Pressure gauge mounting for a water monitor, 200 a year. The gauge has a back entry with an R1/4 taper thread, 11 mm long, and a 2 mm nose beyond it. Its case, 49 mm across, starts 8 mm above whatever it is screwed into. It must be possible to change the gauge with a spanner.

The pipe is 304 stainless, 89 mm outside with a 7.5 mm wall, and has a 14 mm hole square to its surface. Nothing may stand into the flow. The joint to the pipe is permanent and must hold 2.4 MPa at test. Gauges get knocked in hire use: take 300 N sideways on the case, 42 mm above the pipe. The unit stands outdoors and its pipework is polished.

A permanent joint to 304 pipe means a weld, so the boss is turned from 304 bar.

A pilot, 13.8 mm across and 6 mm long, drops into the pipe's hole and places the boss for welding. The wall is 7.5 mm, so the pilot ends short of the flow. Round the foot is a lip 23 mm across and 3 mm high, as metal for the weld. The round pipe falls away 1.5 mm under the lip's edge, and the melted lip helps to fill that gap.

The top is tapped Rp1/4, 14 mm deep, enough for the gauge's thread and nose. The taper seals in it with tape. A 5 mm passage leads the pressure up.

The boss is 19 mm across and 20 mm high, which leaves room for the thread and its tap drill above the pilot. The wall round the thread is 2.9 mm. A 300 N knock acts 36 mm above the thread's end, on a section of 518 mm³: 21 MPa.

The part in build123d (millimetres):

```python
"""Gauge boss."""

import math
from build123d import *

PITCH = {3: 0.5, 4: 0.7, 5: 0.8, 6: 1, 16: 2}
EDGE = 0.5  # broken edges and lead-ins
BEAD_H = 3
BOSS_D = 19
BOSS_H = 20
BOSS_BEAD_D = 23  # its weld bead is turned on it
BOSS_PILOT, BOSS_PILOT_L, BOSS_BORE = 14, 6, 5
GAUGE_THREAD, GAUGE_PITCH, GAUGE_THREAD_L = 13.16, 1.337, 14  # ISO 7 Rp1/4; the gauge's taper thread seals in it with PTFE tape
DOWN = (Align.CENTER, Align.CENTER, Align.MAX)


def tan(degrees):
    return math.tan(math.radians(degrees))


def half_section(*corners):
    """Half of a round piece, on the XZ plane. A corner is (diameter, z) or (diameter, z, chamfer)."""
    points = [Vector(c[0] / 2, c[1]) for c in corners]
    outline = []
    for k, (corner, point) in enumerate(zip(corners, points)):
        sides = (points[k - 1], points[(k + 1) % len(points)])
        outline += [point + (side - point).normalized() * corner[2] for side in sides] if len(corner) > 2 else [point]
    return Plane.XZ * Face(Wire.make_polygon(outline))


def blind_hole(d, depth):
    """A drilled hole from z = 0 down, with the drill's point."""
    with BuildPart() as hole:
        revolve(half_section((0, 1), (d, 1), (d, -depth), (0, -depth - d / 2 / tan(59))), Axis.Z)
    return hole.part


def tap_drill(d, pitch=None):
    return round(d - (pitch or PITCH[d]), 1)


def tapped_hole(d, depth, pitch=None):
    """A blind thread from z = 0 down, with its tap drill two pitches deeper."""
    pitch = pitch or PITCH[d]
    with BuildPart() as hole:
        add(blind_hole(tap_drill(d, pitch), depth + 2 * pitch))
        Cylinder(d / 2, depth, align=DOWN)
    return hole.part


with BuildPart() as boss:
    revolve(half_section((BOSS_BORE, -BOSS_PILOT_L), (BOSS_PILOT - 0.2, -BOSS_PILOT_L, EDGE), (BOSS_PILOT - 0.2, 0), (BOSS_BEAD_D, 0), (BOSS_BEAD_D, 1),
                         (BOSS_D, BEAD_H), (BOSS_D, BOSS_H, 1), (BOSS_BORE, BOSS_H)), Axis.Z)
    with Locations((0, 0, BOSS_H)):
        add(tapped_hole(GAUGE_THREAD, GAUGE_THREAD_L, GAUGE_PITCH), mode=Mode.SUBTRACT)

result = boss.part
```
